A glass lifter's cup frame turns by hand about a level axis and is locked by an index pin. This part is the fixed side of that joint. Datum: the axis and the front face.

- A bearing housing, 100 mm across, passes through and is welded in.
- Two level ears, 132 mm wide, are welded to the back, from 50 to 62 mm above and below the axis.
- The index pin's threaded boss, 32 mm across, is welded through it level with the axis, 95 mm to one side.
- A spring pin, 10 x 16 mm, stands half out of the front face, 66 mm above the axis, as a turning stop.
- A loose stop ring, 52 mm in radius with a wing that reaches out to 74 mm, slides on the front.
- A 400 kg pane held 100 mm off centre loads the index pin with 4.1 kN.
- One per machine, 150 a year.

The index boss sets the diameter. At 95 mm from the axis its hole reaches out to 111 mm, so a 240 mm disc leaves nearly 9 mm of rim around it. That also covers the stop ring and the whole length of both ears.

The plate is 15 mm S355, laser cut. It is thick enough for the spring pin to sit 8 mm deep in a blind hole and still leave metal behind, so the back stays closed where the upper ear is welded. Between that hole and the central one, about 11 mm of plate remains.

The centre is cut to 100.4 mm and the boss hole to 32.4 mm: 0.2 mm a side lets both parts drop in and still places them for welding. Only the stop's hole is drilled. The front face stays flat, because the loose ring slides on it.

The part in FreeCAD (millimetres):

```python
"""Rear disc. Its back lies on z = 0 and its front face on z = 15; y points up."""

import FreeCAD as App
import Part
from FreeCAD import Vector

INNER = (100, 100)
NOSE_PLATE_X = INNER[0] / 2
DISC_D = 240
DISC_T = 15
INDEX_R = 95
STOP_PEG = (10, 16)
STOP_PEG_R = 66
PLUNGER_BOSS_D = 32
SPINDLE_HOUSING_D = 2 * NOSE_PLATE_X


def hole(d, x, y):
    return Part.makeCylinder(d / 2, DISC_T + 2, Vector(x, y, -1))


def blind_hole(d, z, depth, x, y):
    """Drilled from a face at z; depth has the sign of its way."""
    way = Vector(0, 0, depth)
    bore = Part.makeCylinder(d / 2, abs(depth), Vector(x, y, z), way)
    tip = Part.makeCone(d / 2, 0, 0.3 * d, Vector(x, y, z + depth), way)
    return bore.fuse(tip)


disc = Part.makeCylinder(DISC_D / 2, DISC_T)
disc = disc.cut(hole(SPINDLE_HOUSING_D + 0.4, 0, 0))
disc = disc.cut(hole(PLUNGER_BOSS_D + 0.4, -INDEX_R, 0))
disc = disc.cut(blind_hole(STOP_PEG[0], DISC_T, -STOP_PEG[1] / 2, 0, STOP_PEG_R))

result = disc
Part.show(result)
```
